The left forearm of a toy robot is a hollow shell in two halves, and this is the front one, 60,000 a year. With the datum at the middle of the elbow's mouth, on the upright plane where the halves meet, the upper arm's 29 mm tube enters 18 mm deep, leaning 35° outward as it goes down, and has a 5.8 mm cross hole in its front wall 8.5 mm from the mouth; the hand's hollow stub, 18 mm across, comes up through the wrist 4.5 mm outboard and 72 mm below, with a 5.7 mm hole in its front wall 8 mm above the wrist. A child may pull the hand down with 70 N, which the two halves share.

Both neighbours have cross holes, so the shell's own screw bosses can hold them. Each boss is 5.2 mm thick at its end, passes through the tube or stub, and takes a screw from the back half. Nothing can then pull out or turn.

The wrist is the hard spot. Half of 70 N bears on the boss about 12 mm from its root: 35 x 12.3 = 430 N mm on a root 5.6 mm thick, or about 25 MPa. ABS yields near 40, so it should hold, but a pull test must confirm it. In a sharp corner at the wall the stress would peak far above this sum, so both bosses run into the wall with a 0.45 mm radius, like the rib's. On a root 5.6 mm thick that still leaves a peak of about twice the sum, 2 x 25 = 50 MPa, so the ABS may yield a little at the surface there. The pull test must also show that no crack starts from it.

Side loads at the elbow stay off the upper boss. The tube lies in two half-round seats of 29.3 mm, the mouth and a rib 16 mm deeper. The rib runs into the wall with a 0.45 mm radius.

The shell is injection moulded with 2 mm walls. Everything inside stands along the pull, and a panel raised by 0.8 mm, which makes the wall 2.8 mm there, relieves the plain front.

The part in CadQuery (millimetres):

```python
"""Forearm front. The origin is the middle of the elbow's mouth; x runs outboard, y up and z forward from the plane where the halves meet."""

import math
from itertools import accumulate, pairwise
import cadquery as cq

WALL = 2
RIB = 1.2
DRAFT = 1
RIB_DRAFT = 0.6
SKIN_DRAFT = 2
SHUT_OFF = 5
DEEP = 45
BOSS, PILOT, SPIGOT = 5.2, 2.05, 1  # for tapping screws 2.6 x 8
RELIEF = 0.8
ROOT = 0.45
TUBE_R = 14.5
TUBE_PIN = 8.5
TUBE_SEAT, TUBE_SEAT_R = 16, TUBE_R + 0.15  # how deep the tube's second seat lies in the forearm, and the radius of both
SLANT = 35
FOREARM = [(-72, -17, 26, 21, 21), (-63, -18.5, 28, 22.5, 22.5), (-48, -21, 30.5, 25, 25), (-29, -21.5, 30, 25, 25), (-10, -18, 26, 22.5, 22.5),
           (0, -14, 22, 19.5, 19.5), (9, -7, 17, 14, 14), (14, 1, 12, 7, 7)]
FOREARM_PANEL = [(36, -8), (22, -9), (10, -18), (11, -26), (-2, -30.5), (1, -44, 20), (13, -61), (36, -63)]
WRIST = (4.5, -72)
WRIST_D = 18
WRIST_PIN = 8


def sin(angle):
    return math.sin(math.radians(angle))


def cos(angle):
    return math.cos(math.radians(angle))


def tan(angle):
    return math.tan(math.radians(angle))


def oblong(x0, x1, y0, y1):
    return [(x0, y0), (x1, y0), (x1, y1), (x0, y1)]


def outline(points, z=0, grow=0):
    """A closed wire through corners (x, y) or (x, y, radius), moved outward by grow."""
    spots = [cq.Vector(p[0], p[1], z) for p in points]
    hand = math.copysign(1, sum(a.x * b.y - b.x * a.y for a, b in pairwise(spots + spots[:1])))
    corners = []
    for k, spot in enumerate(spots):
        into, out = (spot - spots[k - 1]).normalized(), (spots[(k + 1) % len(spots)] - spot).normalized()
        turn = math.atan2(into.cross(out).z, into.dot(out))
        spot = spot + (into + out).cross(cq.Vector(0, 0, hand)) * (grow / (1 + into.dot(out)))
        r = points[k][2] if len(points[k]) > 2 else 0
        r = r and max(r + grow * hand * math.copysign(1, turn), 0.2)
        leg, rise = r * math.tan(abs(turn) / 2), r / math.cos(turn / 2) - r
        corners.append([spot - into * leg, spot + (out - into).normalized() * rise, spot + out * leg] if r else [spot])
    edges = []
    for corner, following in pairwise(corners + corners[:1]):
        if len(corner) > 1:
            edges.append(cq.Edge.makeThreePointArc(*corner))
        edges.append(cq.Edge.makeLine(corner[-1], following[0]))
    return cq.Wire.assembleEdges(edges)


def prism(points, z0, z1, draft=DRAFT):
    """An outline at z0, drawn to z1; it narrows by the draft, or widens if that is negative."""
    wires = [outline(points, z0), outline(points, z1, -abs(z1 - z0) * tan(draft))]
    return cq.Workplane(obj=cq.Solid.makeLoft(wires, True))


def turned(profile, at=(0, 0)):
    """A body of revolution about z through (radius, z)."""
    return (
        cq.Workplane("XZ")
        .polyline(profile)
        .close()
        .revolve(360, (0, 0, 0), (0, 1, 0))
        .rotate((0, 0, 0), (0, 0, 1), 53)
        .translate((*at, 0))
    )


def slanted(tool):
    return tool.rotate((0, 0, 0), (0, 0, 1), SLANT)


def round_way(r, y0, y1):
    """Half of a round opening along y, for a room. Its ends lean, for there core and cavity shut on each other."""
    lean = r * tan(SHUT_OFF)
    bore = cq.Workplane("XY").polyline(oblong(0, r, y0 - r, y1 + r)).close().revolve(180, (0, 0, 0), (0, -1, 0))
    return bore.intersect(prism(oblong(-2 * r, 2 * r, y0 - lean, y1 + lean), 0, 2 * r, SHUT_OFF))


def faired(rows, count=480):
    """Rows at even steps, on curves that pass through the given ones and never overshoot them."""
    steps = [math.hypot(b[0] - a[0], max(abs(v - u) for u, v in zip(a[1:], b[1:]))) for a, b in pairwise(rows)]
    rates = [[(v - u) / h for u, v in zip(a, b)] for (a, b), h in zip(pairwise(rows), steps)]
    slopes = [rates[0], *([2 * p * q / (p + q) if p * q > 0 else 0 for p, q in zip(a, b)] for a, b in pairwise(rates)), rates[-1]]
    run, fine = [0, *accumulate(steps)], []
    for i in range(count + 1):
        s = run[-1] * i / count
        k = min(sum(s >= r for r in run), len(steps)) - 1
        t, h = (s - run[k]) / steps[k], steps[k]
        fine.append([(1 + 2 * t) * (1 - t) ** 2 * a + t * (1 - t) ** 2 * h * p + t * t * (3 - 2 * t) * b + t * t * (t - 1) * h * q
                     for a, b, p, q in zip(rows[k], rows[k + 1], slopes[k], slopes[k + 1])])
    return fine


def body(rows, wall=0, full=(0.55, 0.55), sections=16):
    """The front half of a smooth body along y, wall inside its skin. Rows: (y, x0, x1, height at +z, height at -z).
    full: how far the section fills its corners along x and z, from 0.55 (an ellipse) to 1. Sides and ends have draft."""
    fine = faired(rows)
    first, last, rings = fine[0][0], fine[-1][0], []
    for row in fine[::(len(fine) - 1) // sections]:
        share = (row[0] - first) / (last - first)
        y = row[0] + wall * (1 - 2 * share)
        near = [(r, math.copysign(math.sqrt(max(wall ** 2 - (r[0] - y) ** 2, 0)), wall)) for r in fine if abs(r[0] - y) <= abs(wall) + 1e-9]
        x0, x1, high = (way * (min if wall > 0 else max)(way * r[k] - depth for r, depth in near) for k, way in ((1, -1), (2, 1), (3, 1)))
        middle, half, lean = (x0 + x1) / 2, (x1 - x0) / 2, high * full[1] * tan(SKIN_DRAFT)
        tilt = tan(DRAFT) * (1 - 2 * share)
        poles = [(half, 0), (half - lean, high * full[1]), ((half - lean) * full[0], high)]
        poles += [(-x, z) for x, z in reversed(poles)]
        p = [cq.Vector(middle + x, y + z * tilt, z) for x, z in poles]
        arch = cq.Edge.makeSpline(
            [p[0], (p[2] + p[3]) * 0.5, p[5]],
            tangents=[(p[1] - p[0]) * 3, (p[3] - p[2]) * 1.5, (p[5] - p[4]) * 3],
            parameters=[0, 1, 2],
            scale=False,
        )
        # the ring is closed by the same arch, turned half round in its own plane
        centre = cq.Vector(middle, y, 0)
        rings.append(cq.Wire.assembleEdges([arch, arch.rotate(centre, centre + cq.Vector(0, 1, -tilt), 180)]))
    skin = max(cq.Solid.makeLoft(rings).Faces(), key=lambda f: f.Center().z)
    edges = sorted(skin.Edges(), key=lambda e: abs(e.Center().z))
    rims, ends = edges[:2], edges[2:]
    chords = [cq.Edge.makeLine(end.startPoint(), end.endPoint()) for end in ends]
    loops = [[rims[0], chords[0], rims[1], chords[1]], *([end, chord] for end, chord in zip(ends, chords))]
    faces = [cq.Face.makeFromWires(cq.Wire.assembleEdges(loop)) for loop in loops]
    return cq.Workplane(obj=cq.Solid.makeSolid(cq.Shell.makeShell([skin, *faces])).fix())


def form(wall):
    return body(FOREARM, wall, (0.6, 0.6))


def boss(at):
    """A hollow boss from its end, past the parting, to the wall."""
    lean = (DEEP + SPIGOT) * tan(RIB_DRAFT)
    return turned([(PILOT / 2, -SPIGOT), (BOSS / 2, -SPIGOT), (BOSS / 2 + lean, DEEP), (PILOT / 2 - lean, DEEP)], at)


def boss_end(at):
    """The boss's end, which stands past the parting and sets the halves to each other."""
    r, end = BOSS / 2, -SPIGOT
    return turned([(PILOT / 2 + 0.02, 0), (r, 0), (r - 0.02, end * 0.7), (r - 0.3, end), (PILOT / 2 + 0.04, end)], at)


FOREARM_SCREWS = [(TUBE_PIN * cos(SLANT - 90), TUBE_PIN * sin(SLANT - 90)), (WRIST[0], WRIST[1] + WRIST_PIN)]


def tube_seat():
    """A rib across the forearm with a half-round seat for the tube's end. With the mouth, it takes a side load off the screw boss"""
    rib = prism(oblong(-DEEP, DEEP, -TUBE_SEAT - RIB / 2, -TUBE_SEAT + RIB / 2), -0.2, DEEP, -RIB_DRAFT)
    return rib.cut(round_way(TUBE_SEAT_R, -3, 3).translate((0, -TUBE_SEAT, 0)))


def is_seat_root(edge):
    """One of the two edges in which that rib meets the wall."""
    return edge.Length() > 4 * TUBE_SEAT_R and all(
        abs(p.y * cos(SLANT) - p.x * sin(SLANT) + TUBE_SEAT) < RIB for p in edge.positions([0, 0.5, 1])
    )


def is_boss_root(edge):
    """An edge in which a screw boss meets the wall."""
    spots = edge.positions([0, 0.5, 1])
    return any(
        all(abs(p.z) > WALL and BOSS / 2 < math.dist((p.x, p.y), at) < BOSS / 2 + ROOT for p in spots)
        for at in FOREARM_SCREWS
    )


skin = (
    form(0)
    .union(prism(FOREARM_PANEL, 0, DEEP, RIB_DRAFT).intersect(form(-RELIEF)))  # a panel that follows the form
    .cut(slanted(prism(oblong(-40, 40, -0.3, 30), -1, DEEP, -DRAFT)))
)
for at in FOREARM_SCREWS:
    skin = skin.union(boss_end(at))

room = (
    form(WALL)
    .cut(slanted(prism(oblong(-40, 40, -0.3 - WALL, 30), -1, DEEP, -DRAFT)))
    .union(slanted(round_way(TUBE_SEAT_R, -4, 0.5)))
    .cut(slanted(tube_seat()))
    .union(round_way(WRIST_D / 2 + 0.1, -1, 4).translate((*WRIST, 0)))
)
for at in FOREARM_SCREWS:
    room = room.cut(boss(at))
room = room.edges().filter(lambda e: is_seat_root(e) or is_boss_root(e)).fillet(ROOT)

result = skin.cut(room)
```
